One plate closes the top of a film stretching unit and fixes its gears, which are of module 1.5: a 70-tooth pinion drives 100 teeth on the slow roller and 30 on the fast one. From the slow roller's axis (x to the rear, y to the right), the fast roller stands at 37.6, 103.4, the motor at -34.9, 122.6, a door's rod at 67.7, 186.1, a tension arm's rod at -70.3, 248.1 and a fixed idler at 67.7, 320.1. Bearing cups have 50 mm spigots and three M5 screws on a 30 mm radius, the motor a 45 mm spigot and four; M8 threads below carry the plate at x -75.3, y -128.9, 18.1 and 168.1. The plate also takes M12 sensors at 71.7, -119.9 and -30.3, 248.1, M8 stop pins at -51.0, 225.1 and 83.9, 232.8, an M10 door keeper at 66.7, -91.9, the M8 post of the tension arm's spring (up to 290 N) at 71.4, 284.2, a gear guard's M4 screws at x -9.3 and 30.7, y -90.9 and 204.1, a terminal block's M3 screws at x -57.3 and 38.7, y -116.9, leads through a 22 mm hole at -73.3, -98.9, and a cover's M4 screws in its edges at 0.7, -145.9, at 0.7, 269.1 and at -92.3, 203.1. Film pulls 220 N between the rollers, the motor gives 23 N m at peak; 150 a year.

What matters is the distance between three axes: 127.5 mm from pinion to slow gear and 75 mm to the fast one. Separate brackets would add up their errors, so motor and both upper bearing cups sit in one plate.

It is 10 mm S235, laser-cut to 186 x 415 mm with a rounded ear that reaches out to the fixed idler. A laser edge isn't accurate enough for gear centres, so the three seats are milled in one set-up, 0.05 mm larger than their spigots. Each centre can then be off by 0.025 mm at most from play.

Ten millimetres also takes full threads for two M12 sensors, and M4 threads in the edges for a cover, so no brackets are needed there. Other holes take rods, stops, a door keeper, a spring post, a gear guard, leads and a terminal block. The plate is powder coated with its three seats and all threads masked: about 0.07 mm of powder on each wall would take 0.14 mm off a seat's diameter, and the spigots have only 0.05 mm to spare.

CAD program (CadQuery, mm):

```python
"""Top plate. The slow roller's axis stands at x = 244.3, y = 1.9; z = 0 is the plate's underside. The dancer is the tension arm."""

import math
import cadquery as cq


def polar(r, angle, centre=(0, 0)):
    return (centre[0] + r * math.cos(math.radians(angle)), centre[1] + r * math.sin(math.radians(angle)))


LUG_OUT = 8
RISER_D = 22
BACK_X = 152
CARRIAGE_X1, CARRIAGE_Y0, CARRIAGE_Y1 = 338, -144, 271
TOP_T = 10
BLOCK_X, BLOCK_YS = 169, (-127, 20, 170)  # screws of the top plate
CASING_X = (BACK_X + CARRIAGE_X1) / 2
EDGE_THREAD = 12
CASING_FRONT_SCREW_Y = 205
MODULE = 1.5
PINION_TEETH = 70
SLOW_TEETH = 100
FAST_TEETH = 30
GEAR_GUARD_YS = (-80, 197)
GEAR_GUARD_FOOT = 16
GEAR_GUARD_XS = (235, 275)
GATE_AT = (312, 188)
GATE_X1 = 335
ROLLER_LINE, FAST_FROM_HINGE, ROLLER_SPACING = 70, 88, 110  # both rollers stand in line with the door's hinge, so that its idlers swing in past them
FAST_AT, SLOW_AT = (polar(-r, ROLLER_LINE, GATE_AT) for r in (FAST_FROM_HINGE, FAST_FROM_HINGE + ROLLER_SPACING))
TO_SLOW, TO_FAST = (MODULE * (PINION_TEETH + teeth) / 2 for teeth in (SLOW_TEETH, FAST_TEETH))
MOTOR_AT = polar(TO_SLOW, ROLLER_LINE + math.degrees(math.acos((TO_SLOW**2 + ROLLER_SPACING**2 - TO_FAST**2) / (2 * TO_SLOW * ROLLER_SPACING))), SLOW_AT)
MOTOR_PILOT = 45
MOTOR_BOLT_R = 30
SEAT_PLAY = 0.05
CUP_D = 50
CUP_BOLT_R = 30
GATE_SWING = 125
GATE_STOP_REACH = 40
GATE_SENSOR_AT = (316, -118)
KEEPER_AT = (311, -90)
STOP_PIN_D = 12
GATE_STOP_AT = polar(-GATE_STOP_REACH, GATE_SWING + 90, polar(GATE_X1 - GATE_AT[0] + STOP_PIN_D / 2, GATE_SWING, GATE_AT))  # the open door lies on it
DANCER_AT = (174, 250)
DANCER_REST = 75
DANCER_SWING = 30
DANCER_STOP_R, DANCER_TAIL, DANCER_TAIL_ANGLE, DANCER_SENSOR_R, DANCER_SENSOR_ANGLE = 30, 55, -110, 40, -75  # the angles are from the arm at rest
DANCER_STOP_AT = polar(DANCER_STOP_R, DANCER_REST + DANCER_TAIL_ANGLE - DANCER_SWING / 2, DANCER_AT)
DANCER_SENSOR_AT = polar(DANCER_SENSOR_R, DANCER_REST + DANCER_SENSOR_ANGLE, DANCER_AT)
DANCER_SPRING = dict(wire=3, outer=20, active_coils=26, free_length=112, fitted_length=129)  # 110 to 290 N, for 40 to 110 N in the film
POST_GROOVE_D = 8
DANCER_PULL = 35
DANCER_HOOK = (POST_GROOVE_D + DANCER_SPRING["wire"]) / 2  # beyond the middle of each post
DANCER_POST_AT = polar(DANCER_TAIL, DANCER_REST + DANCER_TAIL_ANGLE, DANCER_AT)
DANCER_ANCHOR_AT = polar(DANCER_SPRING["fitted_length"] - 2 * DANCER_HOOK, DANCER_PULL, DANCER_POST_AT)
EXIT_AT, EXIT_EAR = (312, 322), 26  # a fixed idler behind the dancer, so that the film's way to the load doesn't alter its reading
CARRIAGE_BLOCK_AT, CARRIAGE_BLOCK, MOTOR_LEAD_AT = (235, -115), (80, 30, 22), (171, -97)
UP = (0, 0, 1)
FRONT = (-1, 0, 0)
RIGHT = (0, 1, 0)
LEFT = (0, -1, 0)
SIDES = (-1, 1)  # left, right
PITCH = {3: 0.5, 4: 0.7, 5: 0.8, 6: 1, 8: 1.25, 10: 1.5, 12: 1.75, 20: 2.5}
CLEAR = {3: 3.4, 4: 4.5, 5: 5.5, 6: 6.6, 8: 9, 10: 11, 12: 13}


def tapped_hole(d, depth):
    """A tapped blind hole; its core is drilled three pitches deeper."""
    core, floor = (d - PITCH[d]) / 2, -depth - 3 * PITCH[d]
    return (
        cq.Workplane("XZ")
        .polyline([(0, 0), (d / 2, 0), (d / 2, -depth), (core, -depth), (core, floor), (0, floor - 0.6 * core)])
        .close()
        .revolve(360, (0, 0), (0, 1))
    )


CUP_BOLTS = [polar(CUP_BOLT_R, a) for a in (90, 210, 330)]
MOTOR_BOLTS = [polar(MOTOR_BOLT_R, a, MOTOR_AT) for a in (45, 135, 225, 315)]
STRETCH_ATS = [SLOW_AT, FAST_AT]
RODS_AT = [GATE_AT, DANCER_AT]
CARRIAGE_BLOCK_SCREWS = [(CARRIAGE_BLOCK_AT[0] + s * (CARRIAGE_BLOCK[0] / 2 + LUG_OUT), CARRIAGE_BLOCK_AT[1]) for s in SIDES]
CUP_SCREWS = [(x + dx, y + dy) for x, y in STRETCH_ATS for dx, dy in CUP_BOLTS]
STOP_PINS_AT = [DANCER_STOP_AT, GATE_STOP_AT]
GEAR_GUARD_SCREWS = [(x, y + s * (GEAR_GUARD_FOOT / 2 + 1)) for y, s in zip(GEAR_GUARD_YS, SIDES) for x in GEAR_GUARD_XS]
EDGE_HOLES = [
    ((CASING_X, CARRIAGE_Y0, TOP_T / 2), LEFT),
    ((CASING_X, CARRIAGE_Y1, TOP_T / 2), RIGHT),
    ((BACK_X, CASING_FRONT_SCREW_Y, TOP_T / 2), FRONT),
]  # in the top plate, for the casing

top = (
    cq.Workplane("XY")
    .moveTo(BACK_X, CARRIAGE_Y0)
    .lineTo(CARRIAGE_X1, CARRIAGE_Y0)
    .lineTo(CARRIAGE_X1, EXIT_AT[1])
    .threePointArc((EXIT_AT[0], EXIT_AT[1] + EXIT_EAR), (EXIT_AT[0] - EXIT_EAR, EXIT_AT[1]))
    .lineTo(EXIT_AT[0] - EXIT_EAR, CARRIAGE_Y1)
    .lineTo(BACK_X, CARRIAGE_Y1)
    .close()
    .extrude(TOP_T)
    .edges("|Z and (<X or <Y)")
    .fillet(3)
)

top = (
    top.faces(">Z")
    .workplane(origin=(0, 0, 0))
    .pushPoints(STRETCH_ATS).hole(CUP_D + SEAT_PLAY)
    .pushPoints(CUP_SCREWS + [EXIT_AT] + MOTOR_BOLTS).hole(CLEAR[5])
    .pushPoints(RODS_AT).hole(CLEAR[6])
    .pushPoints([(BLOCK_X, y) for y in BLOCK_YS]).hole(CLEAR[8])
    .pushPoints([MOTOR_AT]).hole(MOTOR_PILOT + SEAT_PLAY)
    .pushPoints([KEEPER_AT]).hole(10.2)
    .pushPoints(STOP_PINS_AT).hole(8.2)
    .pushPoints([GATE_SENSOR_AT, DANCER_SENSOR_AT]).hole(12)
    .pushPoints([DANCER_ANCHOR_AT]).hole(8)
    .pushPoints(CARRIAGE_BLOCK_SCREWS).hole(3)
    .pushPoints(GEAR_GUARD_SCREWS).hole(4)
    .pushPoints([MOTOR_LEAD_AT]).hole(RISER_D)
)

edge_hole = tapped_hole(4, EDGE_THREAD).val()
for place, way in EDGE_HOLES:
    top = top.cut(cq.Workplane(obj=edge_hole.moved(cq.Location(cq.Plane(place, UP, way)))))

result = top
```
